A 16 kg single-cylinder engine stands on a 4 mm steel mower deck and shakes it at 47 Hz, so the deck needs a stiffener across it behind the engine. Measured from the crankshaft's axis and the deck's top face, the engine reaches 97 mm rearward and an alternator begins at 147 mm; a fuel tank hangs 96 mm above the deck. Two upright hanger plates stand on the deck, with inner faces 243 mm either side of the centre, from 83 to 151 mm behind the axis. Under the deck a drive belt and its pulleys fill the heights from -10 to -34 mm. The place is wet, dusty and shaken all day. One per mower makes 800 a year.

A stiffener under the deck would be the tidy answer, but one deep enough to help would cut through the belt. So it stands on top, 120 mm behind the crankshaft, between engine and alternator.

It is a plain strip of S235, laser-cut, 4 mm thick, 40 mm high and 486 mm long. The length lets both ends meet the hangers, so the engine's shaking goes straight into the points that hold the deck. On edge, the strip alone has 4 × 40³ / 12 = 21,300 mm⁴; a 300 mm width of bare deck plate has 1,600. Welded to the deck, both together are stiffer still.

At 40 mm it stays well below the tank. It has no holes or folds, and it takes the same plate as the deck, so it can be cut from the same sheet. How far the deck's bounce then lies above 47 Hz is to be tested.

The model, in CadQuery:

```python
"""Rear rib. On the deck, from hanger to hanger: the belt passes beneath it.

x runs across the mower from its centre, y up from the deck's top face, and z forward from the rib's middle plane, 120 mm behind the crankshaft's axis.
"""

import cadquery as cq

PLATE = 4
FLAT = 6
LEVER_T = 8
RAIL_X = 300
RAIL_W = 36
RAIL_IN = RAIL_X - RAIL_W
BUSH_OUT = 3
PLAY = 0.5
PIVOT_SHIM = 2.5  # nominal pack of washers at the pivots of the deck's lift
CRANK_X = RAIL_IN - BUSH_OUT - PIVOT_SHIM - PLAY - LEVER_T
LINK_X = CRANK_X - 2 * PLAY - FLAT
RIB_H = 40

half = LINK_X

rib = cq.Workplane("XY").box(2 * half, RIB_H, PLATE, centered=(True, False, True))

result = rib
```
